Under each axle line of a magnetic hull crawler, one beam ties the two tracks together and carries a magnet carrier; 40 beams a year, one pattern for front and rear. Datum: robot middle, axle line, beam underside; y to the rear. Side plates stand at x = ±135, each with M6 screws at y = -14 and 10, z = 9. The carrier hangs below on M5 screws at x = ±37.5 and ±95, y = 0, and pulls down with 1,850 N. M10 jack screws run vertically at x = ±124, y = 24, with about 750 N each. At the front, brackets stand on top, 22 mm above the datum. Each has an M5 screw from below at x = ±114.25, y = -2, and a 6 mm dowel at y = -14 that reaches 7 mm down and brings 2.5 kN rearward in a bump. All of it stands in the sea.

The carrier bends the beam between the side plates. Four equal pulls of 463 N give 64 N m at the middle. A section 14 mm wide and 22 mm high, less a 5 mm screw hole, has a modulus of 726 mm³, so the stress is 88 MPa. That suits 6061-T6, milled from flat bar and anodised.

Jacks and brackets lie off the axle line, so each end widens into a pad 28 mm long, from y = -21 to 34. The pad also spreads the two M6 end threads, 17 mm deep, so that they resist the jack's twist. The inner corners have 6.5 mm radii for the cutter.

The jack threads run through the full 22 mm. The dowel holes are 6.05 mm and 8 mm deep, so the dowel enters freely and does not bottom. Its bearing pressure in the bump is 2,500 / (6 x 7) = 60 MPa. The rear beam leaves the bracket holes empty, which costs less trouble than a second pattern.

CAD program (CadQuery, mm):

```python
"""Cross member. One piece serves both axles; the brackets (CHEEK below) stand on the front one."""

import cadquery as cq

SIDES = (-1, 1)
PITCH = {3: 0.5, 4: 0.7, 5: 0.8, 6: 1, 8: 1.25, 10: 1.5}
CLEAR = {3: 3.4, 4: 4.5, 5: 5.5, 6: 6.6, 8: 9, 10: 11}
TRACK_X = 185
TRACK_SPAN = 90  # between the side plates
PLATE_T = 5
INNER_X = TRACK_X - TRACK_SPAN / 2
INNER_FACE = INNER_X - PLATE_T
CROSS_SCREW_Z, CROSS_HOLES = 50, (-14, 10)  # two screws for a cross member under each axle
MAGNET, POLE_PITCH = (60, 50, 15), (75, 64)
BEDDING = 0.3
SHOE_Z = 14.5
SHOE_FLOOR = 1.2
MAGNET_Z = SHOE_Z + SHOE_FLOOR + BEDDING
BACKER_Z, BACKER_T = MAGNET_Z + MAGNET[2], 10
HANGERS = tuple((s * x, 0) for s in SIDES for x in (POLE_PITCH[0] / 2, 95))  # screws from below into the cross member: the carriers go on last
CROSS_W, CROSS_H, CROSS_END_X, CROSS_END = 14, 22, 107, (-21, 34)  # they tie the tracks together and carry the magnets
CROSS_Z = BACKER_Z + BACKER_T
LIFT_X = 124
LIFT_Y = 24
CHEEK_X, CHEEK_T = 109.25, 10
DOWEL_L = 16
DOWEL_IN = 9
DOWEL_FREE = 6.05
CHEEK_FOOT_X, FOOT_DOWEL_Y, FOOT_SCREW_Y = CHEEK_X + CHEEK_T / 2, -14, -2  # from the axle


def facing(point, way):
    """A workplane on a face that looks this way, with its x along y."""
    return cq.Workplane(cq.Plane(origin=point, xDir=(0, 1, 0), normal=way))


def drilled(body, face, points, d, depth):
    return body.copyWorkplane(face).pushPoints(points).hole(d, depth)


def tapped(body, face, points, d, depth):
    """A blind thread, with two pitches of core hole under it."""
    body = drilled(body, face, points, d, depth)
    return drilled(body, face, points, d - PITCH[d], depth + 2 * PITCH[d])


member = (
    cq.Workplane("XY")
    .rect(2 * INNER_FACE, CROSS_W)
    .extrude(CROSS_H)
    .pushPoints([(s * (INNER_FACE + CROSS_END_X) / 2, sum(CROSS_END) / 2) for s in SIDES])
    .rect(INNER_FACE - CROSS_END_X, CROSS_END[1] - CROSS_END[0])
    .extrude(CROSS_H)
    .edges("|Z")
    .filter(lambda e: abs(e.Center().x) < INNER_FACE - 1 and e.Center().y > -CROSS_W / 2 - 0.01)
    .fillet(6.5)
)

top = cq.Workplane("XY", origin=(0, 0, CROSS_H))
for d, points in ((5, HANGERS), (10, [(s * LIFT_X, LIFT_Y) for s in SIDES]), (CLEAR[5], [(s * CHEEK_FOOT_X, FOOT_SCREW_Y) for s in SIDES])):
    member = drilled(member, top, points, d, CROSS_H)
member = drilled(member, top, [(s * CHEEK_FOOT_X, FOOT_DOWEL_Y) for s in SIDES], DOWEL_FREE, DOWEL_L - DOWEL_IN + 1)
for s in SIDES:
    end = facing((s * INNER_FACE, 0, CROSS_SCREW_Z - CROSS_Z), (s, 0, 0))
    member = tapped(member, end, [(y, 0) for y in CROSS_HOLES], 6, 17)

result = member
```
